An oil damper that slows a power arm's elbow lies in the same plane as the arm's 12 mm beam, just behind it, and needs a fixed point there. Taking the beam's upper M6 thread as datum (forward, up), a second M6 thread lies at (26, -18), the damper's eye hangs on an M6 screw at (-20, -24), and a clip for air tubes needs two M4 screws at (-23, -8) and (-35, -12). The damper pulls or pushes along the arm with up to 1.8 kN; the clip lies flat on the plate's outer face, so nothing may stand proud there. Two a year are needed.

The damper's eye sits beside the beam's edge, in its plane, so a flat plate on the beam's outer face can reach over it without a bend. I cut it by laser from 6 mm 6061-T6 and drill it.

The load acts about 36 mm to the side of the midpoint between the two beam screws: 1,800 N × 36 mm = 65 N m. Shared over their 31.6 mm spacing, that is 2.1 kN on each, besides half the direct load. M6 screws carry that in shear, and the plate, loaded mostly in its own plane, is deep in that direction.

The outline is a belt round the holes, with 9 mm radius at the beam screws, 10 at the damper and 6 at the far clip screw. All three M6 holes are countersunk, so the clip lies flat. The clip's own holes are tapped M4 through the 6 mm, which saves nuts behind the plate.

CAD program (build123d, mm):

```python
"""Anchor plate: x forward, y up, z outward from the beam's outer face. The beam's upper M6 thread, the brief's datum, lies at (-118, -46)."""

from math import acos, atan2, cos, degrees, dist, radians, sin
from typing import NamedTuple
from build123d import *

PIPE_THREAD = 9.73  # G1/8, ISO 228
PITCH = {3: 0.5, 4: 0.7, 5: 0.8, 6: 1, 8: 1.25, 10: 1.5, 12: 1.75, PIPE_THREAD: 0.907}
CLEAR = {3: 3.4, 4: 4.5, 5: 5.5, 6: 6.6, 8: 9}
SINK = 2.24  # ISO 10642 head over thread
DOWN, UP = (0, 0, -1), (0, 0, 1)


class Bore(NamedTuple):
    """A hole from its mouth: drilled, flat-bottomed, tapped, reamed, bored, laser-cut or only sunk; a blind tapped one is drilled on by three pitches."""

    at: tuple
    d: float
    depth: float
    how: str = "drill"
    along: tuple = DOWN
    blind: bool = False
    sink: float = 0

    @property
    def drilled(self):
        return self.depth + (3 * PITCH[self.d] if self.blind and self.how == "tap" else 0)

    @property
    def core(self):
        return round(self.d - PITCH[self.d] + 0.001, 1)


def polar(radius, angle, centre=(0, 0)):
    return centre[0] + radius * cos(radians(angle)), centre[1] + radius * sin(radians(angle))


def bearing_of(a, b):
    return degrees(atan2(b[1] - a[1], b[0] - a[0]))


def facing(point, way, x_dir=None):
    """A frame whose z points that way."""
    return Plane(origin=point, x_dir=x_dir, z_dir=way).location


ELBOW_ANCHOR = (-138, -70)
ANCHOR_PLATE_T, ANCHOR_BOLTS = 6, [(-118, -46), (-92, -64)]
CLIP_BOLTS = [(-141, -54), (-153, -58)]
ANCHOR_PLATE_HOLES = [
    *[Bore((*at, ANCHOR_PLATE_T), CLEAR[6], ANCHOR_PLATE_T, sink=6 * SINK) for at in (*ANCHOR_BOLTS, ELBOW_ANCHOR)],
    *[Bore((*at, ANCHOR_PLATE_T), 4, ANCHOR_PLATE_T, "tap") for at in CLIP_BOLTS],
]


def cut_holes(holes):
    cutters = []
    for hole in holes:
        top = max(hole.d, hole.sink) / 2
        section = [(0, -0.5), (top, -0.5), *[(top, 0), (hole.d / 2, top - hole.d / 2)] * bool(hole.sink), (hole.d / 2, hole.depth)]
        if hole.drilled > hole.depth:
            section += [(hole.core / 2, hole.depth), (hole.core / 2, hole.drilled)]
        cutters.append(facing(hole.at, hole.along) * Solid.revolve(polygon([*section, (0, hole.drilled)], Plane.XZ), 360, Axis.Z))
    if cutters:
        add(cutters, mode=Mode.SUBTRACT)


def outward(a, b):
    """The way that a belt's run faces between two circles (x, y, r)."""
    return bearing_of(a, b) - degrees(acos((a[2] - b[2]) / dist(a[:2], b[:2])))


def belt(*circles):
    """The face inside a belt laid anticlockwise round circles (x, y, r); a negative r is a hollow."""
    runs = [[Vector(polar(end[2], outward(a, b), end)) for end in (a, b)] for a, b in zip(circles, circles[1:] + circles[:1])]
    edges = []
    for (start, end), (onward, _) in zip(runs, runs[1:] + runs[:1]):
        edges.append(Edge.make_line(start, end))
        if (onward - end).length > 1e-6:
            edges.append(Edge.make_tangent_arc(end, end - start, onward))
    return Face(Wire(edges))


def polygon(points, plane=Plane.XY):
    face = Face(Wire.make_polygon([plane.from_local_coords(p) for p in points]))
    return face if face.normal_at().dot(plane.z_dir) > 0 else -face


def anchor_plate_outline():
    return belt((*ELBOW_ANCHOR, 10), *[(*at, 9) for at in ANCHOR_BOLTS[::-1]], (*CLIP_BOLTS[1], 6))


outline = anchor_plate_outline()
low = 0
thickness = ANCHOR_PLATE_T
holes = ANCHOR_PLATE_HOLES

with BuildPart() as piece:
    extrude(Pos(0, 0, low) * outline, thickness, UP)
    cut_holes(holes)

result = piece.part
```
